- Keeps fingers off a 12 V printer controller in a classroom, and carries the fan that cools its motor drivers.
- Datum: the board's lower front corner and underside. Board 106 x 68 x 1.6 mm; tallest part 20.7 mm.
- Four M3 standoffs end 16.6 mm high, at (8.5, 57.5), (91, 57.5), (89.8, 9.3) and (14.8, 9.3).
- Plugs along the lower edge, up to 8 mm, stay reachable.
- Heavy leads leave over the upper edge between 16 and 50 mm along, thin ones at 80 mm.
- Display socket, USB socket and reset button face the rear end, 22, 42 and 55 mm up, and are used with the cover on.
- Fan: 40 mm, M3 on a 32 mm square, with a steel finger guard screwed on its outer face. Only about (55, 37) is there room for its screw heads.
- Lead ties begin 73 mm up; the mounting plate is 5 mm behind the board. The ties' bar lies on that plate and runs under the cover's upper wall, with its face 2.6 mm behind the board.
- 300 a year, no moulds.

This is a box with many openings and a small yearly number, so it is printed in PETG, lid down and without supports.

The walls are 1.6 mm, but the upper one is 3.2 mm, since leads and knocks come to it. The lid is 1.7 mm thick and clears the tallest part by 1.3 mm. Four 8 mm bosses reach down from it to the standoffs.

The cover starts 10 mm up the board, which leaves the plugs below it open. Its skirt stops 1.5 mm over the board. Notches in the upper wall are open towards the board, so the cover lifts off over leads that stay connected. A port in the rear end serves display, USB and reset.

Air enters through a 37.4 mm hole under the fan. It leaves by three groups of 2 mm slots near the lid's edges, by seven slots in the skirt, and by notches and port. Driver temperature and finger access at the port remain to be tested.

CAD program (build123d, mm):

```python
"""Controller cover. Shuts in terminals, fuses, transistors and drivers. It lifts off over the leads; the reset button and the USB socket are used with it on."""

from build123d import *

M3_HOLE = 3.4
BOARD_HOLES = ((16.5, 76.5), (99, 76.5), (97.8, 28.3), (22.8, 28.3))  # Arduino Mega pattern, as y (to the rear) and z (up) in the whole printer
BOARD_L = 106
BOARD_W = 68
BOARD_T = 1.6
BOARD_Y, BOARD_Z = 8, 19  # the board's lower front corner in the same axes; it is this program's origin
TERMINALS_X = (21, 33, 45)  # supply, bed and hot end, along the board
RESET_Y = 55
DISPLAY_Y = 22.4
STANDOFF_L = 15
COVER_WALL, COVER_GAP, COVER_CHAMFER, COVER_BOSS_D = 1.6, 1, 10, 8
COVER_ROOF = 3.2  # the upper wall, which the leads and knocks come to
COVER_LID = 1.7  # six whole layers, on which the fan's screws seat
COVER_RIM, COVER_TOP = -2.3, 23.7  # the tallest part reaches 20.7
COVER_SKIRT_Y, COVER_SKIRT_GAP = 10, 1.5  # the motor plugs lie open below it
VENT_W, VENT_L, VENT_PITCH, VENT_COUNT = 2, 16, 5, 3
VENT_GROUPS = ((17, 23), (88, 23), (17, 46))  # over the two outer drivers, and between regulator and fuses
THIN_LEADS_X = 80  # fans, thermistors and the X switch
COVER_TOP_NOTCHES = ((TERMINALS_X[1], 34, 10), (THIN_LEADS_X, 6, 18))  # middle, width, height
COVER_PORT_Y, COVER_PORT_H = (DISPLAY_Y - 7, RESET_Y + 2.5), 14.6  # for the display's ribbon, the USB plug and the reset button
SKIRT_VENT_Z, SKIRT_VENT_COUNT = 7, 7
FAN_MIDDLE = (55, 37)  # the screws' heads lie between the transistors
FAN_P = 32  # pitch of the four screw holes
FAN_BORE = 37.4  # air duct's inner diameter
LOW = (Align.CENTER, Align.CENTER, Align.MIN)


def outline(*corners):
    """A polygon through corners (x, y), rounded at those given as (x, y, radius)."""
    with BuildSketch() as shape:
        with BuildLine():
            Polyline(*[c[:2] for c in corners], close=True)
        make_face()
        for x, y, radius in (c for c in corners if len(c) == 3):
            fillet(shape.vertices().sort_by_distance((x, y, 0))[0], radius)
    return shape.sketch


BOARD_FIXINGS = [(y - BOARD_Y, z - BOARD_Z) for y, z in BOARD_HOLES]


def cover_body(inset, roof, top):
    """The cover's outside, or with an inset and no roof the room in it; its front edge is bevelled."""
    front, rear = inset - COVER_GAP - COVER_WALL, BOARD_L + COVER_GAP + COVER_WALL - inset
    bevel = COVER_CHAMFER - inset / 2
    with BuildPart() as body:
        with BuildSketch(Plane.XZ.offset(-COVER_SKIRT_Y - inset)):
            add(outline((front, COVER_RIM), (rear, COVER_RIM), (rear, top), (front + bevel, top), (front, top - bevel)))
        extrude(amount=COVER_SKIRT_Y + inset - BOARD_W - COVER_GAP - roof)
    return body.part


seat = BOARD_T + STANDOFF_L
with BuildPart() as cover:
    add(cover_body(0, COVER_ROOF, COVER_TOP))
    add(cover_body(COVER_WALL, 0, COVER_TOP - COVER_LID), mode=Mode.SUBTRACT)
    with Locations((-COVER_GAP, COVER_SKIRT_Y, COVER_RIM)):
        Box(BOARD_L + 2 * COVER_GAP, COVER_WALL, BOARD_T + COVER_SKIRT_GAP - COVER_RIM, align=Align.MIN, mode=Mode.SUBTRACT)  # the skirt clears the board
    with Locations(*[(x, y, COVER_RIM) for x, y in BOARD_FIXINGS]):
        Cylinder(COVER_BOSS_D / 2, seat - COVER_RIM, align=LOW, mode=Mode.SUBTRACT)  # and the standoffs
    with Locations(*[(x, y, seat) for x, y in BOARD_FIXINGS]):
        Cylinder(COVER_BOSS_D / 2, COVER_TOP - seat, align=LOW)
        Hole(M3_HOLE / 2)
    # the fan blows in at the middle; the air passes drivers and transistors, and leaves by the vents, the skirt, the notches and the port
    with Locations((*FAN_MIDDLE, COVER_TOP)):
        Hole(FAN_BORE / 2, COVER_LID)
        with GridLocations(FAN_P, FAN_P, 2, 2):
            Hole(M3_HOLE / 2, COVER_LID)
    with Locations(*[(x, y, COVER_TOP) for x, y in VENT_GROUPS]):
        with GridLocations(VENT_PITCH, 0, VENT_COUNT, 1):
            Box(VENT_W, VENT_L, 2 * COVER_LID, mode=Mode.SUBTRACT)
    with Locations((BOARD_L / 2, COVER_SKIRT_Y, SKIRT_VENT_Z)):
        with GridLocations(2 * VENT_PITCH, 0, SKIRT_VENT_COUNT, 1):
            Box(2 * VENT_W, 2 * COVER_WALL, seat - SKIRT_VENT_Z, align=LOW, mode=Mode.SUBTRACT)
    for x, width, height in COVER_TOP_NOTCHES:
        with Locations((x, BOARD_W + COVER_GAP, COVER_RIM)):
            Box(width, 2 * COVER_ROOF, height - COVER_RIM, align=LOW, mode=Mode.SUBTRACT)
    with Locations((BOARD_L + COVER_GAP, COVER_PORT_Y[0], COVER_RIM)):
        Box(COVER_WALL, COVER_PORT_Y[1] - COVER_PORT_Y[0], COVER_PORT_H - COVER_RIM, align=Align.MIN, mode=Mode.SUBTRACT)

result = cover.part
```
